In a robot's wrist, a long side shaft drives a central tube through one pair of spur gears. The wheel on the tube is wanted. Datum: front face of the tube's rear ball bearing.

1. Tube: seat of 25 mm, with a 5 mm key 14 long; a 28 mm shoulder stands at 22.
2. Bearing: inner ring 32 mm outside; the wheel holds it off the shoulder and must not touch its outer ring.
3. Driving gear: 25 teeth, module 2, from 3 to 23, its axis 65 away.
4. Another wheel turns on the same axis from 28 onward, and the room's radius is 86.
5. Peak torque 31 N m on the tube, reversing, near 2,900 rpm, in oil.
6. Gear flanks can be hobbed here, not ground.
7. Build rate: 1,500 a year.

With 25 teeth on the other gear, a 65 mm centre distance calls for 40 teeth, a reduction of 1.6. The wheel is 84 mm across its tips, which reach 42 from the axis and clear the room's wall by 44.

The wheel is turned from quenched and tempered 42CrMo4. Its bore is ground and the teeth are hobbed last from that bore, so they run true to the tube. Nitriding follows, since a quench would distort flanks that nobody grinds afterwards.

The teeth are 19 wide and end at 22, which leaves 6 mm to the next wheel. Behind them a collar, 34 across and 3 long, meets the bearing's inner ring and holds the toothed disc clear of the outer one. The wheel thus fills the 22 mm between bearing and shoulder and needs no spacer.

The broached keyway runs right through. At 31 N m the key carries 2.5 kN on 9 × 2 mm, about 140 MPa. That is the most heavily pressed face of the joint, and the tempered steel bears it.

The model, in CadQuery:

```python
"""Bend wheel."""

import math
import cadquery as cq

# z along the wheel's axis, from the bearing's front face
KEY_W, KEY_HUB = 5, 2.3  # DIN 6885: width, depth in the hub
BEARING_BORE, BEARING_LAND = 25, 32  # land: outside of the inner ring
MODULE, TEETH, WIDTH = 2, 40, 19
BACKLASH = 0.05
COLLAR = 3
EDGE = 0.5


def flank(module, teeth, backlash, steps):
    """(radius, half angle) up one side of a 20 degree involute tooth."""
    r, pressure = module * teeth / 2, math.radians(20)
    base, root, tip = r * math.cos(pressure), r - 1.25 * module, r + module
    involute = lambda a: math.tan(a) - a
    half = (math.pi * module / 2 - backlash) / (2 * r) + involute(pressure)
    radii = [base + (tip - base) * (k / steps) ** 1.4 for k in range(steps + 1)]
    return [(root, half)] + [(q, half - involute(math.acos(min(base / q, 1)))) for q in radii]


def at(r, a):
    return r * math.cos(a), r * math.sin(a)


tip_r = MODULE * (TEETH / 2 + 1)
blank_r = tip_r - 0.05
collar_r = (BEARING_LAND + 2) / 2
bore_r = BEARING_BORE / 2
height = COLLAR + WIDTH

# the turned blank, with every outer edge broken and a lead-in at both mouths of the bore
wheel = (
    cq.Workplane("XZ")
    .polyline([
        (collar_r - EDGE, 0),
        (collar_r, EDGE),
        (collar_r, COLLAR),
        (blank_r - EDGE, COLLAR),
        (blank_r, COLLAR + EDGE),
        (blank_r, height - EDGE),
        (blank_r - EDGE, height),
        (bore_r + EDGE, height),
        (bore_r, height - EDGE),
        (bore_r, EDGE),
        (bore_r + EDGE, 0),
    ])
    .close()
    .revolve(360, (0, 0, 0), (0, 1, 0))
)

# the teeth: a ring with the gear's outline as its hole
side = flank(MODULE, TEETH, BACKLASH, 2)
root_r, root_half = side[0]
gaps = cq.Workplane("XY", origin=(0, 0, COLLAR)).circle(tip_r + 1).moveTo(*at(root_r, -root_half))
for k in range(TEETH):
    middle, following = (2 * math.pi * i / TEETH for i in (k, k + 1))
    up = [at(r, middle - a) for r, a in side]
    down = [at(r, middle + a) for r, a in side[::-1]]
    gaps = (
        gaps.lineTo(*up[1])
        .threePointArc(up[2], up[3])
        .threePointArc(at(tip_r, middle), down[0])
        .threePointArc(down[1], down[2])
        .lineTo(*down[3])
        .threePointArc(at(root_r, (middle + following) / 2), at(root_r, following - root_half))
    )
wheel = wheel.cut(gaps.close().extrude(WIDTH))

# the keyway
keyway = cq.Workplane("XY").box(bore_r + KEY_HUB, KEY_W, height, centered=(False, True, False))
result = wheel.cut(keyway)
```
